Drivers hold this part, bare-handed or gloved, to push a 32 A charging connector into a car with up to 80 N. Distances count back from the connector's face, and x and y from its axis. A nose with a base 65.1 mm wide sits at 34.5 to 38.5 mm. Its four 2.9 mm screws arrive through towers that end at 46.5 mm, at (±17, 13.5) and (±19.7, -11.4). A contact plate must be backed at 44.5 mm. The cable comes in through a hard tube whose axis leaves the connector's axis at 106 mm and falls away at 48°. The tube runs from 6 to 80 mm along that line and widens from 36.3 to 42.2 mm outside, with two shallow ring grooves and, on the fingers' side, two swells up to 1.8 mm high, at 6 to 11 and 48 to 73 mm. Once wired, the inside is filled with resin from above and closed by a welded lid 3.2 mm thick. The connector lives outdoors and gets dropped; 20,000 a year.

A seam along the grip would let water in and could open in a fall, so hood and grip are one piece. It is moulded in flame-retardant PC-ABS directly over the hard tube, whose ring grooves lock the two together. One core from the front forms the head's inside and shuts on the tube's mouth, since nothing could draw along the 48° grip from there.

The head's wall is mostly 3 mm, and the skin over the tube 1.7 mm at the back. On the fingers' side the grip has a belly and twelve grooves, 0.5 mm deep, for hold. They run sideways so that the left and right mould halves can part.

Inside, four bosses with 2.3 mm holes take the nose's screws, and stepped ribs beside them back the contact plate. On top, a 22 by 36 mm hatch lets the resin in, within a shallow recess that takes the lid.

CAD program (CadQuery, mm):

```python
"""Handle. Hood and grip in one piece, moulded over the liner."""

import cadquery as cq
from math import dist, radians, tan

WALL = 3
COVE = WALL / 2  # radius of inside corners
FOAM = 3
SQUEEZE = 1
PILOT = 2.4
NOSE_L = 34.5
NOSE_BACK = -38.5
RETAINER_T = 4
BOSS_D = 6
MAT_SEAT = NOSE_BACK - FOAM + SQUEEZE
NOSE_SCREWS = [(side * x, y) for side in (-1, 1) for x, y in ((17, 13.5), (19.7, -11.4))]
TOWER_D = 8.4
TOWER_END = -46.5
HEAD_R, HEAD_TOP, HEAD_HALF, HEAD_SLOPE, HEAD_END, REBATE = 35, 28.5, 23, 3.5, -124, 2.2
HEAD = [(-NOSE_L, HEAD_R, 0, 22.5), (-60, 31.5, 2, 21), (-85, 27.5, 3.5, 17.5), (-105, 23, 4, 10), (HEAD_END, 12, 4, 2)]  # its sections: z, radius, drop of the centre, half width of the top
GATE_SINK = 0.7  # the recess runs on this far behind the head cover, to clear the stub of that cover's gate
LEDGE, LEDGE_SLOPE = 0.7, 2  # the edges beside the head cover
HOOD = [(-45, -10, 0), (-45, -70, 0), (-17, -73, 25), (13, -93, 6), (14.5, -124, 3), (45, -79, 0), (45, -10, 0)]  # its side view in the middle: y, z, radius
HOOD_ARCH, HOOD_EDGE, HOOD_BLEND = (4, 22), 2.2, 3  # how far that view moves up and forward at the sides; radii of its edge and of the blend into the grip
NECK = [(-60, 16.7, -18), (HEAD_END - 6, 15.9, -16)]  # the way of the wires into the grip: z, half width, floor
CAP_L, CAP_T, CAP_HALF, HATCH = 54, 3.2, (21.2, 15.3), (22, 36)  # the head cover; through the hatch under it the resin is poured
ELBOW, RAKE, HANDLE_L, GRIP_ROOF = -106, 48, 80, 18
HANDLE_R = 19.6
TAIL_R = 22.8
GRIP_TOP, BELLY = -40, (32, 32, 29, 21, 10.5, 3.2, 0.8, 0.5, 1.2, 2.8, 4, 3.2, 0.2)  # how far the fingers' side stands out, at even steps down to the tail
GROOVE_FIRST, GROOVE_PITCH, SCORE_W, SCORE_D = -4.5, 5.5, 0.7, 0.5
GROOVE_ENDS, GROOVE_REACH = (16, 12, 9.5, 8, 7, 6.5, 6, 5.5, 5, 4.5, 5, 8), 37
PANEL, THUMB = [(0.5, -7), (0, 15), (-3, 52), (6, 61.5), (30, 61.5)], [(3, -6.5), (10.5, -9.5), (13.5, -8), (3, 2)]  # lines on the grip's side, (y, z)
LINER_TOP = 6
LINER_SWELL = 1.8
SKIN = 1.7
HANDLE = cq.Location((0, 0, ELBOW), (1, 0, 0), 180 - RAKE)  # z runs down the grip, +y is the fingers' side
HEAD_FLAT = cq.Location((0, HEAD_TOP, -NOSE_L), (1, 0, 0), -90 - HEAD_SLOPE)  # y runs back along the head


def turned(*points):
    """A profile of (r, z) points, revolved about z."""
    return cq.Workplane("XZ").polyline(points).close().revolve(360, (0, 0, 0), (0, 1, 0))


def post(d, start, end, draft=0.6):
    """A round boss or core pin that is d across at its end and grows toward its start."""
    return turned((0, start), (d / 2 + abs(end - start) * tan(radians(draft)), start), (d / 2, end), (0, end))


def loft(wires):
    return cq.Workplane(obj=cq.Solid.makeLoft(wires)).clean()


def slab(outline, start, end, draft):
    """An outline extruded along z; it shrinks by the draft on its way."""
    far = outline.offset2D(-abs(end - start) * tan(radians(draft)), "intersection")[0]
    return loft([outline.moved(cq.Location((0, 0, start))), far.moved(cq.Location((0, 0, end)))])


def rounded(outline, r, *corners):
    """The outline with fillets at its vertices nearest to the corners."""
    face = cq.Face.makeFromWires(outline)
    vertices = [min(face.Vertices(), key=lambda v: dist((v.X, v.Y), corner)) for corner in corners]
    return face.fillet2D(r, vertices).outerWire()


def lying_on(body, edges):
    """Those of the edges that lie on the body's surface."""
    shell = body.val().Shells()[0]
    return [edge for edge in edges if shell.distance(cq.Vertex.makeVertex(*edge.positionAt(0.5).toTuple())) < 0.01]


def block(width, y0, y1):
    return cq.Wire.makePolygon([(-width / 2, y0), (width / 2, y0), (width / 2, y1), (-width / 2, y1)], close=True)


def head_section(r, drop, half, top):
    """Round below, flat on top."""
    left, right = (
        cq.Edge.makeTangentArc(cq.Vector(side * r, -drop), cq.Vector(0, 1), cq.Vector(side * half, top)) for side in (-1, 1)
    )
    bottom = cq.Edge.makeThreePointArc(cq.Vector(-r, -drop), cq.Vector(0, -r - drop), cq.Vector(r, -drop))
    flat = cq.Edge.makeLine(cq.Vector(half, top), cq.Vector(-half, top))
    return cq.Wire.assembleEdges([bottom, right, flat, left])


def head_face(inset):
    """The head's front, moved in by inset."""
    half, top = HEAD_HALF - 0.6 * inset, HEAD_TOP - inset
    return rounded(head_section(HEAD_R - inset, 0, half, top), COVE, (-half, top), (half, top))


def hood(inset):
    """The head behind the nose, moved in by inset."""
    view = cq.Wire.makePolygon([(y, z) for y, z, _ in HOOD], close=True)
    if inset:
        view = view.offset2D(-inset, "intersection")[0]
    for y, z, r in HOOD:
        if r > inset:
            view = rounded(view, r, (y, z))
    up, forward = HOOD_ARCH
    back = loft([
        view.moved(cq.Location(cq.Plane.named("YZ", (side * (HEAD_R + 2), up * abs(side), forward * abs(side)))))
        for side in (-1, 0, 1)
    ])

    sections = []
    for z, r, drop, half in HEAD:
        top = HEAD_TOP + (-inset or LEDGE) + (z + NOSE_L) * tan(radians(HEAD_SLOPE if inset else LEDGE_SLOPE))
        sections.append(head_section(r - inset, drop, half - 0.6 * inset, top).moved(cq.Location((0, 0, z))))
    body = loft(sections).intersect(back)

    rim = sorted(lying_on(back, body.edges().vals()), key=lambda edge: edge.positionAt(0.5).y)
    if inset:
        sides = sorted(body.faces(">Y").edges().vals(), key=lambda edge: edge.Length())[-2:]
        return body.newObject(rim + sides).fillet(COVE)
    return body.newObject(rim[:-1]).fillet(HOOD_EDGE)


def grip_r(s):
    """Half width of the grip, s from the elbow."""
    return HANDLE_R + (TAIL_R - HANDLE_R) * s / HANDLE_L


def grip_body(inset):
    """Straight at the back; the fingers' side has a belly, and sweeps forward under the hood."""
    sections = []
    for k, belly in enumerate(BELLY):
        s = GRIP_TOP + (HANDLE_L - GRIP_TOP) * k / (len(BELLY) - 1)
        d = 2 * (grip_r(s) - inset)
        sections.append(cq.Workplane("XY", origin=(0, belly / 2, s)).slot2D(belly + d, d, 90).val())
    above = cq.Workplane("XZ", origin=(0, GRIP_ROOF, ELBOW)).rect(200, 200).extrude(-100)
    return loft(sections).cut(above.val().moved(HANDLE.inverse))  # it ends inside the hood


def scores():
    """Finger grooves, the panel's outline and the thumb marks."""
    depth = TAIL_R + 1
    grooves = cq.Workplane("YZ")
    for k, end in enumerate(GROOVE_ENDS):
        grooves = grooves.moveTo((end + GROOVE_REACH) / 2, GROOVE_FIRST + k * GROOVE_PITCH).rect(GROOVE_REACH - end, SCORE_W)
    grooves = grooves.extrude(depth, both=True)

    panel = cq.Workplane("YZ").moveTo(*PANEL[0])
    points = [cq.Vector(*point) for point in PANEL]
    for before, corner, after in zip(points, points[1:], points[2:]):
        to_before, to_after = (before - corner).normalized(), (after - corner).normalized()
        setback = 8 / tan(to_before.getAngle(to_after) / 2)
        start, end = corner + to_before * setback, corner + to_after * setback
        panel = panel.lineTo(start.x, start.y).tangentArcPoint((end.x, end.y), relative=False)
    panel = panel.lineTo(*PANEL[-1]).wire().offset2D(SCORE_W / 2).extrude(depth, both=True)

    thumb = cq.Workplane("YZ").polyline(THUMB).close().extrude(depth, both=True)
    thumb = thumb.cut(cq.Workplane("YZ").polyline(THUMB).close().offset2D(-SCORE_W).extrude(depth, both=True))
    return grooves.union(panel).union(thumb).cut(grip_body(SCORE_D))


def liner_body():
    """Two grooves, and a swell under throat and belly, key the handle to it and keep its wall even."""
    keys = [(grip_r(s) - SKIN - depth, s + along) for s in (20, 36) for depth, along in ((0, -3), (0.6, -2), (0.6, 2), (0, 3))]
    body = turned((0, LINER_TOP), (grip_r(LINER_TOP) - SKIN, LINER_TOP), *keys, (TAIL_R - SKIN, HANDLE_L), (0, HANDLE_L))
    body = body.rotate((0, 0, 0), (0, 0, 1), -90)
    for rings in (((LINER_TOP, 0), (LINER_TOP + 1, 0), (LINER_TOP + 8, 3)), ((42, 3), (56, 0), (66, 0), (78, 3))):
        swell = turned((0, rings[0][0]), *[(grip_r(s) - SKIN - 1 - sunk, s) for s, sunk in rings], (0, rings[-1][0]))
        body = body.union(swell.rotate((0, 0, 0), (0, 0, 1), -90).translate((0, LINER_SWELL + 1, 0)))
    return body


def head_room():
    neck = loft([
        rounded(block(2 * half, floor, GRIP_ROOF), 13, (-half, floor), (half, floor)).moved(cq.Location((0, 0, z)))
        for z, half, floor in NECK
    ])
    above_liner = (  # it follows the grip's back, and ends on the liner
        cq.Workplane("XY", origin=(0, 0, LINER_TOP))
        .circle(HANDLE_R - 2.5)
        .extrude(-HANDLE_L)
        .moveTo(0, (HANDLE_L - 4) / 2)
        .rect(2 * HEAD_R, HANDLE_L + 4)
        .extrude(-HANDLE_L)
    )
    room = neck.intersect(cq.Workplane(obj=above_liner.val().moved(HANDLE)))
    room = room.union(hood(WALL)).union(slab(head_face(REBATE), -NOSE_L, MAT_SEAT, 1))

    # bosses, and stepped ribs that carry the retainer
    boss = post(BOSS_D, HEAD_END, TOWER_END)
    rib = slab(block(2, 0, 14), TOWER_END, HEAD_END, -0.6)
    step = slab(block(1.9, TOWER_D / 2 + 0.5, 14), MAT_SEAT - RETAINER_T, TOWER_END, -0.6)
    pilot = post(PILOT - 0.1, TOWER_END, TOWER_END - 12)
    for x, y in NOSE_SCREWS:
        place = cq.Location((x, y, 0), (0, 0, 1), 90 if x < 0 else -90)
        for piece in (boss, rib, step):
            room = room.cut(piece.val().moved(place))
        room = room.union(cq.Workplane(obj=pilot.val().moved(place)))
    return room


def cap_face(grow, length=CAP_L):
    front, back = (half + grow for half in CAP_HALF)
    return cq.Wire.makePolygon([(-front, -grow), (front, -grow), (back, length), (-back, length)], close=True)


def hatch_face():
    width, length = HATCH
    y0, y1 = (CAP_L - length) / 2, (CAP_L + length) / 2
    return rounded(block(width, y0, y1), 4, *[(x, y) for x in (-width / 2, width / 2) for y in (y0, y1)])


def hatch():
    """With the recess for the head cover."""
    opening = slab(hatch_face(), 0, -WALL - 0.5, HEAD_SLOPE + 1)
    recess = slab(cap_face(0.2, CAP_L + GATE_SINK), 0, CAP_T, -HEAD_SLOPE - 1)
    return cq.Workplane(obj=opening.union(recess).val().moved(HEAD_FLAT))


def handle_body():
    head = hood(0)
    grip = cq.Workplane(obj=grip_body(0).val().moved(HANDLE))
    body = head.union(grip)
    seam = lying_on(head, lying_on(grip, body.edges().vals()))
    return body.newObject(seam).fillet(HOOD_BLEND).cut(scores().val().moved(HANDLE))


handle = handle_body().cut(head_room()).cut(hatch()).cut(liner_body().val().moved(HANDLE))

result = handle
```
